The front wheels of a small driverless vehicle are steered by a motor through a pinion. This part turns the pinion's rotation into a sideways push on two tie rods.

- Pinion: module 1.5, 20 teeth, 20° pressure angle, 20 mm wide, at mid length; its axis lies 23.5 mm from this part's axis.
- Travel: 42 mm each way.
- Guides: two plain plastic bushes, bore 20.1, from 40 to 65 mm either side of the middle.
- Stops: at full travel a washer, 24 mm across and 2.5 thick, on this part's end meets the bush's outer face.
- Tie rods: a ball joint at each end, with an M12 × 1.75 stud 15 mm long, which also clamps the washer.
- Load: the pinion gives 11 N m steadily, 25 N m at its peak.
- Greased, behind bellows.
- 300 a year.

The stops fix the length. At full travel the end must stand at the bush's face, so half the rack is 65 + 42 = 107 mm, and the whole 214.

I start from 22 mm round bar of C45, turn it to 20.3 and mill 23 tooth spaces into one side. Hardening the teeth bends the bar, so it is straightened after that, and only then ground to 19.95 to run in the bushes. The tooth spaces span about 107 mm, enough for 84 mm of travel with teeth to spare. The pitch line lies 8.5 from the axis, which puts the pinion's axis at 23.5.

At its peak the pinion pushes with 25 / 0.015 = 1,670 N. A tooth is only 10.5 mm wide at the pitch line, which gives about 220 MPa at its root. That and the wear are why the teeth are induction hardened. The same mesh pushes the rack away with 610 N; between the bushes this bends it to about 20 MPa.

Each end has an M12 thread 16 mm deep. The washer takes 2.5 of the stud's 15, so the stud can't bottom.

CAD program (OpenSCAD, mm):

```openscad
// Rack. Lies along z, with its teeth toward +x.

$fn = 96;

PITCH = 1.75;  // M12
PLAY = 0.05;
BALL_STUD = 15;
RACK_D = 20;
RACK_TEETH = 23;
RACK_TRAVEL = 42;
MODULE = 1.5;
BACKLASH = 0.1;
BOX_L = 110;
COLLAR_L = 10;
RACK_L = BOX_L + 2 * (COLLAR_L + RACK_TRAVEL);
CHAMFER = 0.8;
eps = 0.01;

function tap_drill(d) = round((d - PITCH + 0.01) * 10) / 10;

// Blind tapped hole, down from the origin: the thread, and the tap drill three pitches deeper, with its point.
// The thread is drawn at its diameter.
module tap(d, depth) {
    core = tap_drill(d);
    deep = depth + 3 * PITCH;
    rotate_extrude()
        polygon([
            [0, eps],
            [d / 2, eps],
            [d / 2, -depth],
            [core / 2, -depth],
            [core / 2, -deep],
            [0, -deep - core / 2 / tan(70)]
        ]);
}

module bar(r, l, chamfer) {
    rotate_extrude()
        polygon([
            [0, -l / 2],
            [r - chamfer, -l / 2],
            [r, -l / 2 + chamfer],
            [r, l / 2 - chamfer],
            [r - chamfer, l / 2],
            [0, l / 2]
        ]);
}

pitch = PI * MODULE;
line = RACK_D / 2 - MODULE;

// The gap between two teeth, about the pitch line.
module gap() {
    top = 1.2 * MODULE;
    root = -1.25 * MODULE;
    half = (pitch / 2 + BACKLASH) / 2;
    polygon([
        [top, half + top * tan(20)],
        [root, half + root * tan(20)],
        [root, -half - root * tan(20)],
        [top, -half - top * tan(20)]
    ]);
}

difference() {
    bar(RACK_D / 2 - PLAY / 2, RACK_L, CHAMFER);

    rotate([90, 0, 0])
        linear_extrude(RACK_D, center = true)
            for (k = [0 : RACK_TEETH - 1])
                translate([line, (k - floor(RACK_TEETH / 2)) * pitch])
                    gap();

    for (end = [0, 1])
        mirror([0, 0, end])
            translate([0, 0, RACK_L / 2])
                tap(12, BALL_STUD + 1);
}
```
